This part ties a vehicle's steering yoke to the curved steel band behind its front wheels. 150 a year.

Datum: the steering pivot; x rearward, y sideways. Your upper face is 135 mm above the floor.
- Yoke cheeks: outer faces at y = ±39, ending at x = 135.
- Wheels: 200 across, axle at x = 0, 100 above the floor, inner sides at y = ±80.
- Band, inner face: y = ±315 from x = 57 to 146, then 28° inward, blending into a 340 radius that reaches x = 354.
- A spring post with a 12 mm spigot stands at (130, 190). M5 cable clips go at (127, ±222).
- A striker, 70 × 45, has its face on a line through the pivot at 45° to x, on the +y side, centred 305 out. It takes 4.6 kN sideways, 41 above your upper face, at each swing on to the stop.

The striker's blow is the main load: 4.6 kN × 305 mm = 1,400 N m about the pivot. It has to reach two cheeks only 78 mm apart, which means 18 kN along each. So the plate grows two prongs that run forward between cheeks and wheels, giving 95 mm of weld on each side.

The force also acts 45 mm above the plate's middle and bends it. The share that bends the 113 mm strip ahead of the opening is 4.6 kN × 45 mm × cos 45° = 146 N m, which at 8 mm thickness gives about 120 MPa. The weld toes are worse and should be tested with repeated swings.

It is laser cut from S235 and welded to the band along the band's inner face. The front edge stays at x = 112, behind the tyres. The central opening takes out about 1.2 kg. The post has a 12.5 mm hole and the clips 6.5 mm ones.

The part in build123d (millimetres):

```python
"""Bumper plate. The origin is on the steering pivot's axis; z = 0 is the underside, 127 mm above the floor."""

import math
from build123d import *

FRONT_D = 200
YOKE_HALF = 39
YOKE_TAIL = 135
SPRING_POST_AT = (130, 190)
BUMPER_HALF = 320
BUMPER_T = 5
BUMPER_PLATE_T = 8
PRONG_X, PRONG_TIP, PRONG_ROOT = 40, 12, 36  # the plate's two prongs are welded along the yoke's cheeks, between them and the wheels
TANG_FRONT, TANG_REAR, BUMPER_KINK, BUMPER_R = 57, 147, 28, 340
BUMPER_CLIP = (127, 222)
WIDE = {4: 5.5, 5: 6.5, 6: 7.5}  # where long or welded pieces meet


def tan(angle):
    return math.tan(math.radians(angle))


def both_sides(half):
    """An outline that is symmetric about x, from its half."""
    return [*half, *[(x, -y, *r) for x, y, *r in reversed(half) if y]]


def outline(plane, points):
    """A closed sketch; a third number rounds that corner."""
    with BuildSketch(plane) as sketch:
        Polygon(*[p[:2] for p in points], align=None)
        for x, y, *r in points:
            if r and r[0]:
                fillet(sketch.vertices().sort_by_distance((x, y, 0))[0], r[0])
    return sketch.sketch


def pad(plane, points, height, mode=Mode.ADD):
    extrude(outline(plane, points), amount=height, dir=plane.z_dir, mode=mode)


def cut(plane, points, depth):
    pad(plane, points, depth, Mode.SUBTRACT)


def bosses(plane, centres, d, height, mode=Mode.ADD):
    with BuildSketch(plane) as sketch:
        with Locations(*centres):
            Circle(d / 2)
    extrude(sketch.sketch, amount=height, dir=plane.z_dir, mode=mode)


def holes(plane, centres, d, depth):
    bosses(plane, centres, d, depth, Mode.SUBTRACT)


def inset(path, t):
    """The path moved to its left by t."""
    ways = [(Vector(*b[:2]) - Vector(*a[:2])).normalized() for a, b in zip(path, path[1:])]
    lefts = [Vector(-w.Y, w.X) for w in ways]
    shifts = [(m + n) * (t / (1 + m.dot(n))) for m, n in zip(lefts[:1] + lefts, lefts + lefts[-1:])]
    return [(p[0] + s.X, p[1] + s.Y) for p, s in zip(path, shifts)]


BUMPER_PATH = both_sides([(TANG_FRONT, -BUMPER_HALF), (TANG_REAR, -BUMPER_HALF), (TANG_REAR + BUMPER_HALF / tan(BUMPER_KINK), 0, BUMPER_R)])

(x0, y0), (x1, y1), (apex, _) = inset(BUMPER_PATH, BUMPER_T)[:3]
front = FRONT_D / 2 + 12
with BuildPart() as plate:
    pad(Plane.XY,
        both_sides([(YOKE_TAIL, -YOKE_HALF), (PRONG_X, -YOKE_HALF), (PRONG_X, -YOKE_HALF - PRONG_TIP, 5), (front, -YOKE_HALF - PRONG_ROOT, 30),
                    (front, -215, 30), (x0, -278, 8), (x0, y0), (x1, y1, BUMPER_T), (apex, 0, BUMPER_R)]),
        BUMPER_PLATE_T)
    cut(Plane.XY, both_sides([(225, 165, 15), (280, 125, 20), (315, 0, 150)]), BUMPER_PLATE_T)
    holes(Plane.XY, [SPRING_POST_AT], 12.5, BUMPER_PLATE_T)
    holes(Plane.XY, both_sides([BUMPER_CLIP]), WIDE[5], BUMPER_PLATE_T)

result = plate.part
```
